On the wearer's side of each driven joint of an exoskeleton, the bearing hub ends in an open bore that must be covered. The hub's flat face and axis are the datum. The hub is 58 mm in diameter with its edge rounded to 2 mm, the bore 30 mm, and the bearing's inner ring, 27 mm in outside diameter, turns 1.5 mm below the face. Two M3 tapped holes lie 24.5 mm either side of the axis. At the hips a 38 mm square of self-adhesive tape is stuck on the middle of the cover and carries a pad against the wearer's hip, so nothing may stand proud of the outside, and the cover may add at most 4 mm. It is wiped with cleaning fluid. Yearly need: 400.

The cover sees little more than the push of a padded hip, so a 3 mm disc of PA12 is enough, and powder printing needs no tool.

It has the hub's full 58 mm diameter, so it does not stand out past the hub, and its edge is rounded to 0.8 mm. A spigot of 29.5 mm centres it in the bore. The spigot is only 1 mm deep, because the bearing's inner ring turns 1.5 mm below the face; that leaves 0.5 mm between them. Both fits allow for powder printing, which holds about ±0.3 mm: a spigot drawn at 29.9 mm can come out at 30.2 mm and not enter the 30 mm bore, and one drawn 1.2 mm deep can come out 1.5 mm deep and touch the turning ring. At worst this one comes out 29.8 mm across and 1.3 mm deep, which leaves 0.2 mm of play in the bore and 0.2 mm to the ring.

The two M3 screws are countersunk. Their heads need about 1.9 mm of the 3 mm thickness and end flush, as the pad requires. A shallow ring groove, 1 mm deep, runs round the outer face.

The model, in build123d:

```python
"""Hub cap."""

import math
from build123d import *

HUB_D = 58
HUB_HOLE = 30
HUB_SCREW = 24.5
HUB_CAP_T = 3
HUB_RING = (26, 32)
CLEAR = {3: 3.4, 4: 4.5, 5: 5.5, 6: 6.6, 8: 9}
SUNK = 2.24  # a countersunk head, in diameters
X, Y, Z = Vector(1, 0, 0), Vector(0, 1, 0), Vector(0, 0, 1)
ARC = "arc"
CUT = Mode.SUBTRACT


def on(x, y, z, way=Z):
    """A place on a face, with its Z pointing out of that face."""
    return Plane((x, y, z), x_dir=Y if abs(way.X) > 0.9 else X, z_dir=way).location


def outline(*corners):
    """A sketch through corners (x, y) or (x, y, radius); (x, y, ARC) is a point on an arc between its neighbours."""
    points, runs = [Vector(*c[:2]) for c in corners], []
    for k, (corner, p) in enumerate(zip(corners, points)):
        before, after, r = points[k - 1], points[(k + 1) % len(points)], corner[2] if len(corner) > 2 else 0
        if r == ARC:
            runs.append((before, p, after))
        elif r:
            a, b = (before - p).normalized(), (after - p).normalized()
            half = math.acos(a.dot(b)) / 2
            runs.append((p + a * (r / math.tan(half)), p + (a + b).normalized() * (r / math.sin(half) - r), p + b * (r / math.tan(half))))
        else:
            runs.append((p,))
    with BuildSketch() as sketch:
        with BuildLine():
            for last, run in zip(runs[-1:] + runs, runs):
                if (run[0] - last[-1]).length > 1e-6:
                    Line(last[-1], run[0])
                if len(run) == 3:
                    ThreePointArc(*run)
        make_face()
    return sketch.sketch


def turned(*profile, at=Pos(), mode=Mode.ADD):
    """Revolves corners (radius, z) about Z."""
    revolve(at * (Plane.XZ * outline(*profile)), Axis.Z.located(at), mode=mode)


def holes(places, d, depth, mouth=0):
    """Holes into the faces at these places; mouth is the diameter of a 90 degree countersink."""
    rim = [(d / 2, (d - mouth) / 2), (mouth / 2, 0)] if mouth else [(d / 2, 0)]
    with BuildPart() as drill:
        turned((0, 0), (0, -depth), (d / 2, -depth), *rim)
    with Locations(*places):
        add(drill.part, mode=CUT)


def ring(bore, d, z0, z1):
    with BuildPart() as part:
        turned((bore / 2, z0), (d / 2, z0), (d / 2, z1), (bore / 2, z1))
    return part.part


def hub_screws(height, side=1):
    return [on(end * HUB_SCREW, 0, side * height, Z * side) for end in (1, -1)]


# Printed 0.3 over size, the spigot still enters the bore and clears the bearing's inner ring.
HUB_SPIGOT = [(0, -1), (HUB_HOLE / 2 - 0.65, -1), (HUB_HOLE / 2 - 0.25, -0.6), (HUB_HOLE / 2 - 0.25, 0)]

with BuildPart() as part:
    turned(*HUB_SPIGOT, (HUB_D / 2, 0), (HUB_D / 2, HUB_CAP_T, 0.8), (0, HUB_CAP_T))
    add(ring(*HUB_RING, HUB_CAP_T - 1, HUB_CAP_T), mode=CUT)
    holes(hub_screws(HUB_CAP_T), CLEAR[3], HUB_CAP_T, SUNK * 3)

result = part.part
```
